- Job: hold a small acetal gear still on a fixed upright M4 bolt, so that a larger gear can walk round it.
- Datum: the lower end of the piece, on the bolt's axis.
- Acetal gear: 5 mm wide, bore 10 mm, tooth roots 15 mm across. It occupies heights 0 to 5 mm and must be stopped there as it is fitted.
- Sleeves, 5.6 mm across at their ends, press on the piece at 0 and 12.5 mm with about 1 kN.
- The larger gear is 35 mm across and its axis is 25.2 mm away. It rises past the piece when the user lifts the mount.
- Torque: 0.3 N m with the motor stalled. The piece must have a second hold in case the clamp slackens.
- Number: 400 a year.

The clamp force must run through metal, not through the acetal, so the piece is a 12.5 mm long brass core with a 4.1 mm bore that slides on the bolt.

A spigot 5 mm long takes the gear. At 10.08 mm it is 0.08 mm over the gear's bore, and its knurl bites into the acetal. Above it, a hub 14 mm across and 7.5 mm long stops the gear as it is pressed on.

The hub's size is bounded. The large gear's tips come to 25.2 − 17.5 = 7.7 mm from the bolt's axis, so a 7 mm radius clears them by 0.7 mm.

The second hold is an M3 set screw in a cross hole halfway up the hub, with about 5 mm of brass for its thread. Free-cutting brass turns and taps cleanly. The end edges have 0.3 mm chamfers.

The part in FreeCAD (millimetres):

```python
"""Gear insert. Carries the stack's clamping force. Its hub takes the set screw, and stops the gear as that is pressed on.

Drawn upside down: z = 0 is the hub's free end, which is uppermost on the bolt, and the brief's datum is the spigot's end at z = 12.5.
"""

import FreeCAD as App
import Part
from FreeCAD import Vector

GEAR_W = 5
HUB_D, HUB_L, RING_BORE = 14, 7.5, 10
INSERT_D, INSERT_L = RING_BORE + 0.08, HUB_L + GEAR_W
SET_SCREW_D = 3
SET_SCREW_Z = HUB_L / 2
BOLT_D = 4
STACK_BORE = BOLT_D + 0.1  # spacers and insert slide on the bolt, so that the top nut clamps them
EDGE = 0.3

gear_insert = Part.makeCylinder(HUB_D / 2, HUB_L)
gear_insert = gear_insert.fuse(Part.makeCylinder(INSERT_D / 2, INSERT_L))  # the knurl that bites into the gear is drawn plain
gear_insert = gear_insert.removeSplitter()
ends = [e for e in gear_insert.Edges if min(abs(e.CenterOfMass.z), abs(e.CenterOfMass.z - INSERT_L)) < 1e-4]
gear_insert = gear_insert.makeChamfer(EDGE, ends)
gear_insert = gear_insert.cut(Part.makeCylinder(STACK_BORE / 2, INSERT_L + 2, Vector(0, 0, -1)))
gear_insert = gear_insert.cut(Part.makeCylinder(SET_SCREW_D / 2, HUB_D, Vector(0, 0, SET_SCREW_Z), Vector(0, 1, 0)))

result = gear_insert
Part.show(result)
```
